Each drive wheel of a household floor robot needs a tyre on its ABS hub, which is 18 mm wide and tapers from 30.7 to 30.5 mm in radius. The wheel must be 70 mm across, and its housing leaves 36.5 mm above the axle, but only 35.65 mm from the axle to the two edges where its raised roof begins, ahead of the axle and behind it. A tyre normally bears 12 N, and 110 N when somebody leans on the robot. It must pass on up to 0.6 N m without creeping on the hub, grip smooth tiles, rugs and the edge of a 20 mm door sill, and run quietly on hard floors. With two in every robot, that makes 300,000 a year.

A stretched-on ring could creep under 0.6 N m, which is 20 N at the hub's surface. So I mould the tyre straight over the hub, in a TPE grade that bonds to ABS.

The band is about 2.6 mm thick, and lugs 1.8 mm high bring it to 35 mm radius, 1.5 below the housing's roof and 0.65 inside its two nearest edges. The lugs give the tyre an edge to catch on a sill. One row of full-width lugs would drum on tiles, so there are two rows of 22, offset by half a pitch. Each lug spans about 10 degrees of a 16.4-degree pitch, so wherever one row has a gap, the other has a lug on the floor.

The two rows also suit the tool: it parts between them, and each half draws its own row out sideways. Lugs and band taper slightly toward the wheel's faces for that.

The model, in CadQuery:

```python
"""Tyre. Two staggered rows of lugs."""

import math
import cadquery as cq

DRAFT = 1  # degrees, on the lugs


def polar(r, angle):
    return r * math.cos(math.radians(angle)), r * math.sin(math.radians(angle))


WHEEL_D = 70
WHEEL_W = 18
HUB_R = 30.6
TREAD = 1.8
LUGS = 22

w, r = WHEEL_W / 2, WHEEL_D / 2

tyre = (
    cq.Workplane("XZ")
    .polyline([(HUB_R - 0.1, -w), (r - TREAD - 0.15, -w), (r - TREAD, 0), (r - TREAD - 0.15, w), (HUB_R + 0.1, w)])
    .close()
    .revolve(360, (0, 0, 0), (0, 1, 0))
)

# One lug: a drafted wedge, 10 degrees wide, within a piece of the conical tread
wedge = (
    cq.Workplane("XY")
    .polyline([polar(r - 3, -5), polar(r + 2, -5), polar(r + 2, 5), polar(r - 3, 5)])
    .close()
    .extrude(w, taper=DRAFT)
)
lug = (
    cq.Workplane("XZ")
    .polyline([(r - TREAD - 0.8, 0), (r, 0), (r - w * math.tan(math.radians(DRAFT)), w), (r - TREAD - 0.8, w)])
    .close()
    .revolve(20, (0, 0, 0), (0, 1, 0))
    .rotate((0, 0, 0), (0, 0, 1), -10)
    .intersect(wedge)
)

for shape, turn in ((lug.val(), 0), (lug.mirror("XY").val(), 180 / LUGS)):
    row = cq.Workplane("XY").polarArray(0, turn, 360, LUGS).eachpoint(lambda loc: shape.moved(loc))
    tyre = tyre.union(row)

result = tyre
```
